This is the lower half of the body of a small parcel robot, 2,000 a year; it closes the underside against dust and joins the chassis pan to the upper cover, which presses on it with about 70 N. Measured from the deck under the axle's middle (X ahead, Y left), the 3 mm pan lies at Z 18 (screw heads and ends below it reach down to Z 15.3), with M4 nuts at (±178, ±90), (80, 158), (-80, -158) and (20, ±70), a 4.2 mm locating hole at (92, -15) and a slot at (92, 85); the cover meets at Z 71 on a 480 x 376 mm outline, with vertical M4 screws that enter this half at Z 74, at (±65, 178), (-65, -178), (120, -178) and, at radius 230, 33° either side of X at both ends. Pan and axles drop in together: axle height is 38, wheels are 76 mm across from Y ±163 outward, their 20 mm bosses start at ±155, and 47.4 mm belt loops, 15 mm wide, run round the axles at Y ±146; keep open a 60 mm camera hole, 72 mm castor holes at X -170 and 173 (the front one 10 mm longer across), and a charging window from Z 48 up, 82 mm wide at Z 71, and clear the deck by 8 mm.

On its wheels, the robot loads the shell only with the cover's 70 N and with no drive loads. Lifted by its body, it hangs up to 12 kg on the shell, 118 N or about 15 N at each of the eight pan screws. Both are little, so 3 mm PC-ABS is enough, and 2,000 a year pays for a mould. Everything opens up or down to avoid slides. The charging window and the two axle slots are notches from the top edge, with sides leaning 3° for the mould to shut on. Each axle slot is 24 mm wide at axle height, which lets the axle drop in and leaves 2 mm each side of the 20 mm wheel boss. Above the boss, though, this half has to leave each slot open, 25 mm wide or more. With the cover's inner walls ending at Z 74, the wheel throws dust onto the belt through all that lies above Z 48. The cover's designer is therefore asked, before the moulds are cut, to bring the walls round the wheels down to Z 71.5, except where they cross the lip, with a tongue in each slot down to Z 50, 1.2 mm thick at its end and 0.5 mm clear of the slot's sides. The slots widen upward, so the tongues drop in with the cover; they end 2 mm above the boss and leave only the room round it open. The model below shows only the lower half.

The belt loop reaches down to Z 14.3, below the normal inside floor at 15. A blister under each pulley lowers the floor by 2 mm and still leaves 10 mm to the deck.

Eight columns, cored from below to avoid thick plastic, hold heat-set M4 inserts. Two tapered 4 mm pegs find the pan's hole and slot. A lip 1.4 mm wide and 2.5 mm high locates the cover, and collars round the floor openings close the gap to the pan.

The model, in CadQuery:

```python
"""Lower shell."""

import math
import cadquery as cq

CLEAR = {3: 3.4, 4: 4.5, 5: 5.5, 6: 6.6}  # clearance holes, ISO 273 medium
LEAD_IN = 0.4  # chamfer at the mouth of fitted and tapped holes
LENGTH, WIDTH, CORNER_R = 480, 376, 70  # at the seam; the ends are arcs about the turning centre
CLEARANCE, SEAM_Z, TOP_Z = 12, 71, 132
WALL, DRAFT = 3, 1.5
HEEL_R = 6
INSIDE_R = WALL / 2
SHUT_OFF = 3  # the sides of the charging window and of the axle slots lean so much, for the mould's halves to shut on
LIP_W = 1.4
LIP_H = 2.5
SEAM_GAP = 0.6  # shadow line
FLUTE_Z = 77
FLUTE_INSET = 10
SIDE_FLUTES = [(-65, 1), (65, 1), (-65, -1), (120, -1)]  # x and side
END_FLUTE_ANGLE = 33
COLUMN_W, COLUMN_Z, COLUMN_CORE_W, COLUMN_CORE_L, COLUMN_CORE_Z, BOSS_D = 11.4, 65, 7.2, 10, 62.5, 10.6  # screw columns, cored from below
INSERT_D, INSERT_L = 5.6, 8  # hole for a heat-set M4 insert, 6.3 over its knurl
ARCH_W = 90
WELL_Y, WELL_R, WELL_BLEND, AXLE_SLOT_W, AXLE_SLOT_R = 161, 6, 2, 24, 8
GUARD_Z = SEAM_Z + LIP_H + 0.5
WINDOW_W = 82
WINDOW_Z0 = 48
WINDOW_R = 2
NOTCH_DEPTH = 20  # window and slots are cut so far across their wall
ARM_XS = (62, 122)
TILT_X = sum(ARM_XS) / 2
BLISTER_Y, BLISTER_L, BLISTER_W, BLISTER_H = 144, 46, 29, 2  # under the axle pulleys
SEAT_D, COLLAR_T = 11, 2
PEGS = [(TILT_X, -15), (TILT_X, 85)]
PEG_D = 4
PEG_H = 8
WHEEL_D = 76
AXLE_Z = WHEEL_D / 2
CHASSIS_Z = 18
CHASSIS_SCREWS = [(x, y) for x in (-178, 178) for y in (-90, 90)] + [(80, 158), (-80, -158), (20, 70), (20, -70)]
CASTOR_X = 170
CASTOR_HOLE_D = 72
CASTOR_SWAY = 10  # the front opening is so much longer across, as its castor swings on a sprung arm
SWING_X = 173
CAMERA_HOLE_D = 60
CAMERA_COLLAR_D = CAMERA_HOLE_D + 6


def at_z(z):
    return cq.Workplane("XY", origin=(0, 0, z))


def outline(inset=0.0, z=SEAM_Z):
    """Straight sides, arched ends and round corners, set in evenly from the given sizes."""
    corner_y = WIDTH / 2 - CORNER_R
    corner_x = math.sqrt((LENGTH / 2 - CORNER_R) ** 2 - corner_y**2)
    side, end = WIDTH / 2 - inset, LENGTH / 2 - inset
    scale = end / (LENGTH / 2 - CORNER_R)
    x, y = corner_x * scale, corner_y * scale  # where the corners run into the ends
    return (
        at_z(z)
        .moveTo(-corner_x, side)
        .lineTo(corner_x, side)
        .tangentArcPoint((x, y), relative=False)
        .threePointArc((end, 0), (x, -y))
        .tangentArcPoint((corner_x, -side), relative=False)
        .lineTo(-corner_x, -side)
        .tangentArcPoint((-x, -y), relative=False)
        .threePointArc((-end, 0), (-x, y))
        .tangentArcPoint((-corner_x, side), relative=False)
        .close()
    )


def drafted(inset, height, taper):
    """The outline drawn up or down from the seam, with leaning sides."""
    far_inset = inset + abs(height) * math.tan(math.radians(taper))
    wires = [outline(inset).val(), outline(far_inset, SEAM_Z + height).val()]
    return cq.Workplane(obj=cq.Solid.makeLoft(wires, True))


def rounded_rects(places, length, width, radius):
    return cq.Sketch().push(places).rect(length, width).reset().vertices().fillet(radius)


def notch(x, y, turn, width, width_z, start_z, end_z, radius):
    """The room of a notch in a wall, that wide at one height; it narrows all round toward its closed end."""
    return (
        at_z(start_z)
        .rect(NOTCH_DEPTH, width + 2 * abs(width_z - start_z) * math.tan(math.radians(SHUT_OFF)))
        .extrude(end_z - start_z, taper=SHUT_OFF)
        .faces("<Z")
        .edges("|X")
        .fillet(radius)
        .rotate((0, 0, 0), (0, 0, 1), turn)
        .translate((x, y, 0))
    )


def shell_screw_places():
    """The eight shell screws, each with its X pointing out through the wall."""
    sides = [cq.Location((x, side * (WIDTH / 2 - FLUTE_INSET), 0), (0, 0, 1), 90 * side) for x, side in SIDE_FLUTES]
    ends = [
        cq.Location((0, 0, 0), (0, 0, 1), turn + side * END_FLUTE_ANGLE) * cq.Location((LENGTH / 2 - FLUTE_INSET, 0, 0))
        for turn in (0, 180)
        for side in (-1, 1)
    ]
    return sides + ends


def lower_body(inset):
    floor_z = CLEARANCE + inset
    body = drafted(inset, floor_z - SEAM_Z, DRAFT).faces("<Z").edges().fillet(HEEL_R - inset)
    well_places = [(0, side * (WELL_Y + ARCH_W / 2)) for side in (-1, 1)]
    wells = rounded_rects(well_places, ARCH_W + 2 * inset, ARCH_W + 2 * inset, WELL_R + inset)
    body = body.cut(at_z(SEAM_Z).placeSketch(wells).extrude(-SEAM_Z, taper=-1))
    if not inset:  # each well's rim runs under the floor and up both sides
        rims = cq.selectors.BoxSelector(
            (-ARCH_W / 2 - 10, -WIDTH / 2, CLEARANCE - 0.5), (ARCH_W / 2 + 10, WIDTH / 2, CLEARANCE + 0.5)
        )
        body = body.edges(rims).fillet(WELL_BLEND)
    # a blister under each axle pulley
    blisters = rounded_rects(
        [(0, -BLISTER_Y), (0, BLISTER_Y)], BLISTER_L - 2 * inset, BLISTER_W - 2 * inset, 5 - inset
    )
    body = body.union(at_z(floor_z).placeSketch(blisters).extrude(-BLISTER_H, taper=10))
    # seats that carry the chassis, with the screw heads sunk below
    seats = (
        at_z(floor_z)
        .pushPoints(CHASSIS_SCREWS)
        .circle(SEAT_D / 2 + inset)
        .extrude(CHASSIS_Z - CLEARANCE - WALL, taper=10)
    )
    return body.cut(seats)


def lower_notches():
    """The charging window, and the slots that let the axles drop in."""
    notches = notch(WALL - LENGTH / 2, 0, 0, WINDOW_W, SEAM_Z, GUARD_Z, WINDOW_Z0, WINDOW_R)
    for side in (-1, 1):
        notches = notches.union(
            notch(0, side * (WELL_Y - WALL / 2), 90, AXLE_SLOT_W, AXLE_Z, GUARD_Z, AXLE_Z - AXLE_SLOT_W / 2, AXLE_SLOT_R)
        )
    return notches


def column_cores():
    places = [place * cq.Location(((COLUMN_CORE_L - COLUMN_CORE_W) / 2, 0, 0)) for place in shell_screw_places()]
    cores = rounded_rects(places, COLUMN_CORE_L, COLUMN_CORE_W, 2)
    return at_z(COLUMN_CORE_Z).placeSketch(cores).extrude(CLEARANCE - 2 - COLUMN_CORE_Z, taper=-0.6)


def floor_openings(camera_d, grow=0.0):
    """The openings for the camera and the two castors."""
    castor_d = CASTOR_HOLE_D + 2 * grow
    return (
        at_z(CHASSIS_Z)
        .circle(camera_d / 2 + grow)
        .pushPoints([(-CASTOR_X, 0)])
        .circle(castor_d / 2)
        .pushPoints([(SWING_X, 0)])
        .slot2D(CASTOR_SWAY + castor_d, castor_d, 90)
        .extrude(CLEARANCE - CHASSIS_Z, taper=-2)
    )


def lower_room():
    """The hollow, round the wheel wells and the screw columns."""
    places = shell_screw_places()
    # at each shell screw a U that opens outward
    columns = (
        at_z(COLUMN_Z)
        .pushPoints([place * cq.Location((FLUTE_INSET, 0, 0)) for place in places])
        .slot2D(2 * FLUTE_INSET + COLUMN_W, COLUMN_W)
        .extrude(CLEARANCE - COLUMN_Z, taper=-0.6)
    )
    room = lower_body(WALL).cut(columns)
    # the uprights where columns and wells meet the wall
    middle_z = (CLEARANCE + COLUMN_Z) / 2
    points = [
        (place * cq.Location((FLUTE_INSET - WALL - 1, side * COLUMN_W / 2, middle_z))).toTuple()[0]
        for place in places
        for side in (-1, 1)
    ]
    points += [(x * (ARCH_W / 2 + WALL), y * (WIDTH / 2 - WALL), middle_z) for x in (-1, 1) for y in (-1, 1)]
    uprights = [room.edges(cq.selectors.NearestToPointSelector(point)).val() for point in points]
    return room.newObject(uprights).fillet(INSIDE_R)  # each runs on from its upright, round the heel and over the floor


lip = (
    drafted(WALL - LIP_W, LIP_H, DRAFT)
    .cut(drafted(WALL, LIP_H, -DRAFT))
    .cut(cq.Workplane("XY").box(ARCH_W, 2 * WIDTH, 2 * TOP_Z))
)

shell = lower_body(0).cut(lower_room()).union(lip)
shell = shell.cut(outline(-1).extrude(-SEAM_GAP).cut(outline(SEAM_GAP).extrude(-SEAM_GAP)))

# bosses rise from the columns to the underside of the cover's screw seats
shell = shell.union(
    at_z(COLUMN_Z)
    .pushPoints(shell_screw_places())
    .circle(BOSS_D / 2 + 0.2)
    .extrude(FLUTE_Z - WALL - COLUMN_Z, taper=1)
)
shell = shell.cut(lower_notches()).cut(column_cores())
shell = shell.cut(
    at_z(FLUTE_Z - WALL).pushPoints(shell_screw_places()).circle(INSERT_D / 2).extrude(-(INSERT_L + 1))
)

# collars close the gap to the chassis
shell = shell.union(floor_openings(CAMERA_COLLAR_D, COLLAR_T)).cut(floor_openings(CAMERA_COLLAR_D))

peg = (
    cq.Workplane(obj=cq.Solid.makeCone(PEG_D / 2 + 0.07, PEG_D / 2 - 0.07, PEG_H))
    .faces(">Z")
    .edges()
    .chamfer(2 * LEAD_IN)
)
for x, y in PEGS:
    shell = shell.union(peg.translate((x, y, CLEARANCE + WALL)))

shell = shell.cut(
    at_z(CHASSIS_Z - WALL).pushPoints(CHASSIS_SCREWS).circle(CLEAR[4] / 2).extrude(2 * WALL)
)

result = shell
```
